This piece guards one end of an outdoor robot's underside and carries the ends of its skids. Measure x outward from the frame's middle, y across, z up from the ground.

At x = 0 it meets a second piece of the same drawing, turned half round. Three round skids, 16 mm thick, rise to it at 40° at y = 0 and ±56; their axes lead to x = 272, z = 82. A flat tie, 30 wide and reaching to y = ±141, has its underside at z = 56. The tie's middle is at x = 102 at the front and 114 at the rear. Its M6 screw heads, 10.5 across, hang below it at y = ±120. The robot's floor lies above at z = 59, out to x = 191 at the front and 203 at the rear. Plastic pans follow it: the front one's underside stays at z = 62 out to x = 215 and then climbs at 31°, the rear one's climbs from the start.

The tyres begin at y = ±165, and nothing may lie below z = 30. The robot can push against a wall with 430 N. Grit and rain all year. We need 120 a year.

One bent tube can do both jobs: a cross bar for the skids and two sides that run back under the tie. I choose S235 tube, 16 × 1.5, because it bends and welds easily, and powder-coat the finished frame.

The bar lies at x = 272, z = 82, where the skids' axes lead. The sides run at y = ±138 and z = 48, so the tie lies flat on top of them. That leaves 4.7 mm to the screw heads and 19 mm to the tyres, with the underside 40 mm above the ground.

Where the sides rise, they have a knee at x = 250. With the knee at z = 65 the hoop would pass the front pan with only 0.25 mm to spare, at x = 215, and the floor's rear edge with 1.2 mm. A bent and welded frame can't hold that, and would rub. So the knee lies at z = 58, which leaves 2.7 and 2.0 mm.

For the wall push I take the bar as resting on its two sides: 430 × 276 / 4 = 29.7 N m. The tube's section modulus is 227 mm³, so it sees 131 MPa, against a yield of 235.

All six bends have the same 32 mm radius, twice the tube's diameter, so one bending former does. The ends are cut square to meet the other half, and the same hoop serves front and rear.

The part in FreeCAD (millimetres):

```python
"""Bumper hoop."""

import math

import FreeCAD as App
import Part
from FreeCAD import Vector

TUBE_D = 16
TUBE_WALL = 1.5
TUBE_R = 32
BAR_X = 272
BAR_Y = 84
BAR_Z = 82
HOOP_Y, HOOP_Z, HOOP_RISE_X, HOOP_KNEE = 138, 48, 199, (250, 58)  # the knee lies low, clear of the front pan and the floor's rear edge


def rod(points, r, d):
    """A round bar along points, bent to radius r."""
    points = [Vector(*p) for p in points]
    edges = []
    start = points[0]
    for before, corner, after in zip(points, points[1:], points[2:]):
        u = (before - corner).normalize()
        v = (after - corner).normalize()
        half = u.getAngle(v) / 2
        setback = r / math.tan(half)
        bend_start = corner + u * setback
        bend_mid = corner + (u + v).normalize() * (r / math.sin(half) - r)
        bend_end = corner + v * setback
        edges.append(Part.LineSegment(start, bend_start).toShape())
        edges.append(Part.Arc(bend_start, bend_mid, bend_end).toShape())
        start = bend_end
    edges.append(Part.LineSegment(start, points[-1]).toShape())
    path = Part.Wire(edges)
    profile = Part.Wire([Part.makeCircle(d / 2, points[0], points[1] - points[0])])
    return path.makePipeShell([profile], True, False)


HOOP_HALF = [(0, HOOP_Y, HOOP_Z), (HOOP_RISE_X, HOOP_Y, HOOP_Z), (HOOP_KNEE[0], HOOP_Y, HOOP_KNEE[1]), (BAR_X, BAR_Y, BAR_Z)]
HOOP_PATH = [*HOOP_HALF, *[(x, -y, z) for x, y, z in reversed(HOOP_HALF)]]

hoop = rod(HOOP_PATH, TUBE_R, TUBE_D)
hoop = hoop.cut(rod(HOOP_PATH, TUBE_R, TUBE_D - 2 * TUBE_WALL))

result = hoop
Part.show(result)
```
